A toy robot has an opening in its chest with a loudspeaker close behind. This panel closes the opening and lets the sound out. Heights z are from the floor; y = 0 is the body's mid-plane and the front is −y.

- Opening at the outer skin: 42 mm wide at z 258, 55.6 mm wide at z 275.8, with straight edges. It widens by 0.6° toward the inside.
- The chest wall is 1.8 mm thick. Its outer skin follows superellipses (half width, depth, exponent): 48, 33, 3.2 at z 256; 48, 28, 3.4 at z 272; 47, 23.5, 3.4 at z 281. These sections tilt, so their fronts lie about 0.5 mm lower. Round the opening a frame 2 mm wide stands 0.9 mm proud of this skin.
- The speaker leaves 3.0 mm below the outer skin at the tightest place, its top edge at z 272 in the middle.
- It cannot be pulled out from the front.
- No opening in it is wider than 2 mm.
- 100,000 a year, from a mould without side actions.

The panel has to stay in when pulled, so I fit it from behind. A flange reaches 1.3 mm past the opening all round and is cemented to the inside of the wall, where a pull presses it against the wall. The front part fills the opening with 0.1 mm of play a side and lies 0.3 mm below the skin and 1.2 mm below the frame, so small mismatches don't show as a raised edge.

Front and back follow the chest's own curve. The back lies 3.1 mm under the skin, which is 0.1 mm too deep for the speaker's top edge, behind the middle bar between the top two slots. So the back of the bar is cut away by 0.4 mm over the height of those slots, which leaves 0.3 mm free and the bar 2.4 mm thick.

For the sound there are three rows of slots, 1.6 mm high, split by a 1.6 mm bar in the middle. The rows lengthen upward with the opening, and 3.1 mm slats remain between them. Together they open about 200 mm². All slots run straight front to back, so moulded ABS comes out of a plain two-part tool, and ABS also takes the cement.

The model, in CadQuery:

```python
"""Chest panel."""

import math
import cadquery as cq

WALL = 1.8
SKIN_DRAFT, RIB_DRAFT = 2.0, 0.6
FIT = 0.2  # play between mouldings that sit in one another
TORSO = (  # height, half width, front, back, exponent of the rounded section
    (158, 50.5, 34, 34, 3.2), (176, 51, 35, 34, 3.2), (188, 48.5, 33.5, 32.5, 3), (199, 45, 31.5, 30.5, 2.9),
    (209, 40, 29, 28, 2.8), (221, 38, 28.5, 28, 2.8), (231, 40.5, 30.5, 29, 2.8), (243, 45.5, 33.5, 31, 3),
    (256, 48, 33, 32, 3.2), (272, 48, 28, 29, 3.4), (281, 47, 23.5, 25, 3.4), (285, 42.5, 21, 22, 3.2), (287, 33, 19, 19.5, 3))
PANEL = ((-21, 258), (21, 258), (27.8, 275.8), (-27.8, 275.8))  # window of the chest slats
PANEL_SLOTS, PANEL_SLOT_H = (262.2, 266.9, 271.6), 1.6
BAR_RELIEF = 0.4  # taken off the back of the middle bar between the top slots, to clear the speaker's edge
INLAY_RIM, INLAY_T = 1.3, 1.3  # flange of an inlay behind the wall
INLAY_BACK_Y = -9.5  # an inlay is cut off behind this; the chest panel ends well ahead of it


def tan(angle):
    return math.tan(math.radians(angle))


def running(steps):
    """Running totals of the steps, from 0."""
    totals = [0]
    for step in steps:
        totals.append(totals[-1] + step)
    return totals


def count_to(values, limit):
    """How many of the rising values are not above the limit."""
    return sum(v <= limit for v in values)


def row_steps(rows):
    """Distances between neighbouring rows."""
    return [math.hypot(b[0] - a[0], max(abs(v - u) for u, v in zip(a[1:4], b[1:4]))) for a, b in zip(rows, rows[1:])]


def fine_rows(rows, count=400):
    """Rows at small even steps, on curves that pass through the given rows and never overshoot them."""
    steps = row_steps(rows)
    rates = [[(v - u) / h for u, v in zip(a, b)] for a, b, h in zip(rows, rows[1:], steps)]
    slopes = [rates[0], *([2 * p * q / (p + q) if p * q > 0 else 0 for p, q in zip(a, b)] for a, b in zip(rates, rates[1:])), rates[-1]]
    starts, out = running(steps), []
    for i in range(count + 1):
        s = starts[-1] * i / count
        k = min(count_to(starts, s) - 1, len(steps) - 1)
        t, h = (s - starts[k]) / steps[k], steps[k]
        out.append([(1 + 2 * t) * (1 - t) ** 2 * a + t * (1 - t) ** 2 * h * p + t * t * (3 - 2 * t) * b + t * t * (t - 1) * h * q
                    for a, b, p, q in zip(rows[k], rows[k + 1], slopes[k], slopes[k + 1])])
    return out


def row_at(fine, z, wall):
    """The row at a height, for the surface that lies wall inside the skin."""
    k = min(max(count_to([r[0] for r in fine], z), 1), len(fine) - 1)
    t = min(max((z - fine[k - 1][0]) / (fine[k][0] - fine[k - 1][0]), 0), 1)
    here = [z, *(a + (b - a) * t for a, b in zip(fine[k - 1][1:], fine[k][1:]))]
    near = [(r, math.sqrt(wall ** 2 - (r[0] - z) ** 2)) for r in (*fine, here) if abs(r[0] - z) <= wall]
    return [z, *(min(r[i] - rise for r, rise in near) for i in (1, 2, 3)), here[4]]


def section(row, lean, shear, below):
    """The front half of a rounded section, leaning in from the seam and carried on below it."""
    z, half, high, _, power = row
    lean = min(lean, 0.5 * half / high)

    def place(u, h):
        return cq.Vector(u, -h, shear * h)

    outline = [(half + lean * below, -below)]
    for k in range(1, 400):
        t = k * math.pi / 400
        h = math.sin(t) ** (2 / power) * high
        outline.append(((half - lean * h) * math.copysign(abs(math.cos(t)) ** (2 / power), math.cos(t)), h))
    outline.append((-half - lean * below, -below))
    fine = [place(u, h) + cq.Vector(0, 0, z) for u, h in outline]

    run = running([(b - a).Length for a, b in zip(fine, fine[1:])])
    points = [fine[0]]
    for k in range(1, 16):
        s = run[-1] * k / 16
        i = count_to(run, s) - 1
        points.append(fine[i] + (fine[i + 1] - fine[i]) * ((s - run[i]) / (run[i + 1] - run[i])))
    points.append(fine[-1])
    ways = [place(-lean, way).normalized() * (run[-1] / 16) for way in (1, -1)]
    return cq.Edge.makeSpline(points, tangents=ways, parameters=list(range(17)), scale=False)


def skin(wall, past=1.0):
    """The front half of the room wall inside the torso. The room runs past the open lower end."""
    low, high = TORSO[0][0] - past, TORSO[-1][0] - wall
    torso = fine_rows(TORSO)
    fine = [row_at(torso, low + (high - low) * (1 - math.cos(k * math.pi / 240)) / 2, wall) for k in range(241)]
    run = running(row_steps(fine))
    count = min(max(round(run[-1] / 4.5), 12), 36)
    wires = []
    for i in range(count + 1):
        s = run[-1] * i / count
        k = min(count_to(run, s), len(run) - 1)
        row = [a + (b - a) * (s - run[k - 1]) / (run[k] - run[k - 1]) for a, b in zip(fine[k - 1], fine[k])]
        shear = tan(1.5) * (1 - 2 * (row[0] - low) / (high - low))
        arch = section(row, tan(SKIN_DRAFT), shear, 1.0 + 0.2 * wall)
        wires.append(cq.Wire.assembleEdges([arch, cq.Edge.makeLine(arch.endPoint(), arch.startPoint())]))
    return cq.Workplane(obj=cq.Solid.makeLoft(wires))


def window(outline, grow=0.0):
    """The opening for an inlay in a front half: it widens toward the inside."""
    return (
        cq.Workplane("XZ", origin=(0, -3, 0))
        .polyline(outline).close()
        .offset2D(grow + 0.25, "intersection")
        .extrude(42, taper=RIB_DRAFT)
    )


def inlay(outline, sunk):
    """A piece that fills a window from behind, with a flange that is cemented on the inside of the wall."""
    around = (
        cq.Workplane("XY")
        .box(120, 41.5, 60, centered=False)
        .translate((-60, -44, outline[0][1] - 30))
        .cut(window(outline, -FIT / 2))
        .cut(skin(WALL + 0.05))
    )
    behind = cq.Workplane("XY").box(120, 5 - INLAY_BACK_Y, 160, centered=False).translate((-60, INLAY_BACK_Y, 200))
    return (
        skin(sunk)
        .intersect(window(outline, INLAY_RIM))
        .cut(around)
        .cut(skin(WALL + INLAY_T))
        .cut(behind)
    )


def reach(z):
    return PANEL[1][0] + (z - PANEL[1][1]) * (PANEL[2][0] - PANEL[1][0]) / (PANEL[2][1] - PANEL[1][1]) - 2.5


panel = inlay(PANEL, 0.3)
for z in PANEL_SLOTS:
    middle = (reach(z) + 0.8) / 2
    slots = (
        cq.Workplane("XZ", origin=(0, -18, z))
        .pushPoints([(middle, 0), (-middle, 0)])
        .rect(reach(z) - 0.8, PANEL_SLOT_H)
        .extrude(22)
    )
    panel = panel.cut(slots)

bar = cq.Workplane("XZ", origin=(0, -18, PANEL_SLOTS[-1])).rect(2, PANEL_SLOT_H).extrude(22)
panel = panel.cut(skin(WALL + INLAY_T - BAR_RELIEF).intersect(bar))

result = panel
```
